Inside a robot thumb a 12 × 10 mm gear motor must be kept from turning, at up to 100 N mm, yet be free to line up with the screw it drives. The part sits on the motor's face, which has two M1.6 threads 9 mm apart across the shaft; the housing's two halves leave a bay 12.5 mm wide and each has a 3 mm hole, level with the shaft and centred 0.75 mm in front of the motor's face, through a wall from 6.25 to 8 mm off the axis. A turning coupler has a nose of 4.4 mm diameter that comes within 1.1 mm of the motor's face and a 6.5 mm body that begins at 1.9 mm, and 500 thumbs are built a year.

If the motor were clamped, any error between it and the screw would load both bearings. The plate therefore hangs in the housing by two tabs that take torque and leave play.

The tabs span 15 mm and reach 1.25 mm into each wall without standing out of it. In section they are 2.3 × 1.5 mm, 2.75 mm across corners, so they sit loosely in the 3 mm holes. The load is small: 100 / 13.8 = 7 N on each.

The plate is laser-cut from 1.5 mm stainless sheet. That is thick enough to sink the M1.6 heads, which take 0.95 mm, and still leaves 0.4 mm to the coupler's body. Aluminium tabs of this size would wear sooner in a drive that reverses all day.

A 4.8 mm hole in the middle gives the coupler's nose 0.2 mm all round. The body measures 11.6 × 9.6 mm and stays inside the motor's outline.

The part in CadQuery (millimetres):

```python
"""Thumb motor plate. Its tabs take the motor's torque, with play enough for the shaft to line up with the lead screw."""

import cadquery as cq

PLAY = 0.1  # twice this is left a side, inside the motor's outline and round the coupler's nose
CLEAR = {1.6: 1.8, 2: 2.2, 2.5: 2.7, 3: 3.2}  # ISO 273 fine, but medium for M1.6
SUNK_HEAD = {1.6: 3.0, 2: 3.8, 2.5: 4.7, 3: 5.5}  # ISO 7046
SUNK_RIM = 0.25
MOTOR_W = 12
MOTOR_H = 10
MOTOR_HOLES = 9
PLATE_T = 1.5
COUPLER_NOSE_D = 4.4
THUMB_W = 16
TAB_W = 2.3


def sunk_holes(points, size):
    """Countersunk clearance holes for ISO 7046 screws, through all at the given points."""
    return points.cskHole(CLEAR[size], SUNK_HEAD[size] + 2 * SUNK_RIM, 90)


tabs = cq.Workplane("XY").rect(THUMB_W - 1, TAB_W).extrude(PLATE_T).edges("|Z").fillet(0.4)

plate = (
    cq.Workplane("XY")
    .rect(MOTOR_W - 4 * PLAY, MOTOR_H - 4 * PLAY)
    .extrude(PLATE_T)
    .edges("|Z")
    .fillet(1)
    .union(tabs)
    .faces(">Z")
    .workplane(origin=(0, 0, PLATE_T))
    .hole(COUPLER_NOSE_D + 4 * PLAY)
)
plate = sunk_holes(plate.pushPoints([(side * MOTOR_HOLES / 2, 0) for side in (-1, 1)]), 1.6)

result = plate
```
